Two circuit boards stand on the outside of a robot's right side frame, below its water tanks. They need a cover against drips and splashes that comes off for service.

All sizes from the frame's outer face (depth), the machine's y datum (forward) and the floor (z):
- Boards of 160 x 80, centred at y 60, z 272 and z 360. With parts and plugs they reach 55 mm out.
- Leads come through a window in the frame, y 143 to 171, z 236 to 396; it must open under the cover.
- The frame has M4 threads at y -18 and 168, z 215 and 417.
- Pillars 8.1 mm across stand out at y 40 and y 64, z 207. Screw tips show at y 0 and y 85, z 211.
- A camera's back end comes within 78 mm of the frame at y 96, z 226.

No load but its own weight. 2,000 a year.

Water comes from above, so the cover needs a closed roof and closed ends, but no seal. I bend it from 1.5 mm aluminium 5052-H32, which is light, folds well and needs no paint in damp air.

Inside, the box is 60 mm deep, 180 mm high and 201 mm long; its roof is 210 mm long. That covers both boards, leaves 5 mm over the tallest plugs, and takes in the lead window. Outside it measures 61.5 mm, well clear of the camera.

The end walls fold in from the face. The roof runs 3 mm past them, so drips fall clear of them. Only at the face's corners is it notched, by 6 x 3 mm, for the folds: a drip there may run down inside the corner, and leaves through the like notch in the floor. Gaps of about 2 mm remain above and below each end wall, where the folds must pass; they keep out drips but not a jet.

Flanges above and below lie on the frame with four 4.5 mm holes. The lower one has 9 mm holes for the pillars and 6 mm holes for the screw tips.

The part in CadQuery (millimetres):

```python
"""Board hood. A box over both boards, whose roof reaches over its end walls. The leads come in from the dry side, through the frame's window.
x runs outward from the robot's middle, so the frame's outer face lies at x = 210; y and z are the machine's."""

import cadquery as cq

SIDES = (-1, 1)
CLEAR = {3: 3.4, 4: 4.5, 5: 5.5, 6: 6.6, 8: 9, 10: 11}  # clearance holes, ISO 273 medium

FRAME_X = 206
FRAME_T = 4

HOOD_DEEP, HOOD_YS, HOOD_ZS = 60, (-28, 182), (226, 406)

# places on the side frame, as (y, z)
CONTACTOR = (0, 245)
DOCK_RELAY = (85, 245)
SWITCHGEAR_SCREWS = [(y, z + s * 34) for y, z in (CONTACTOR, DOCK_RELAY) for s in SIDES]
HOOD_SCREWS = [(y, z) for y in (-18, 168) for z in (215, 417)]
PANEL_PILLARS = [(40, 207), (64, 207)]


def bend(strip, inside, outside, t):
    """Round a corner of a strip. The bend's inner radius is one thickness."""
    strip = strip.edges(cq.selectors.NearestToPointSelector(inside)).fillet(t)
    return strip.edges(cq.selectors.NearestToPointSelector(outside)).fillet(2 * t)


x, t, (rear, front), (foot, top) = FRAME_X + FRAME_T, 1.5, HOOD_YS, HOOD_ZS
middle, face = (rear + front) / 2, x + HOOD_DEEP
centre = (foot + top) / 2

# the roof, the face and the floor, with a lip at each end against the frame
hood = (
    cq.Workplane("XZ", origin=(0, middle, 0))
    .polyline([
        (x, top + 19), (x, top), (face, top), (face, foot), (x, foot), (x, foot - 29),
        (x + t, foot - 29), (x + t, foot - t), (face + t, foot - t),
        (face + t, top + t), (x + t, top + t), (x + t, top + 19),
    ])
    .close()
    .extrude((front - rear) / 2, both=True)
)
for z, s in ((foot, -1), (top, 1)):
    hood = bend(hood, (x + t, middle, z + s * t), (x, middle, z), t)
    hood = bend(hood, (face, middle, z), (face + t, middle, z + s * t), t)

# the face stops short of the roof's ends
hood = hood.cut(
    cq.Workplane("XY", origin=(face - t, 0, centre))
    .pushPoints([(0, y) for y in HOOD_YS])
    .box(10, 8 * t, top - foot + 4 * t, centered=(False, True, True))
)

# the end walls, bent from the face
edge = rear + 4 * t
wall = (
    cq.Workplane("XY", origin=(0, 0, centre))
    .polyline([
        (face + t, edge + 1), (face + t, edge - 2 * t), (x + 0.3, edge - 2 * t),
        (x + 0.3, edge - t), (face, edge - t), (face, edge + 1),
    ])
    .close()
    .extrude((top - foot - 2 * t - 1) / 2, both=True)
)
wall = bend(wall, (face, edge - t, centre), (face + t, edge - 2 * t, centre), t)
hood = hood.union(wall).union(wall.mirror("XZ", (0, middle, 0)))

hood = (
    hood.copyWorkplane(cq.Workplane("YZ", origin=(x + t, 0, 0)))
    .pushPoints(HOOD_SCREWS)
    .hole(CLEAR[4], 2)
    .pushPoints(PANEL_PILLARS)
    .hole(9, 2)
    .pushPoints([(y, z) for y, z in SWITCHGEAR_SCREWS if z < foot])
    .hole(6, 2)  # room for two screws' tips
)

result = hood
```
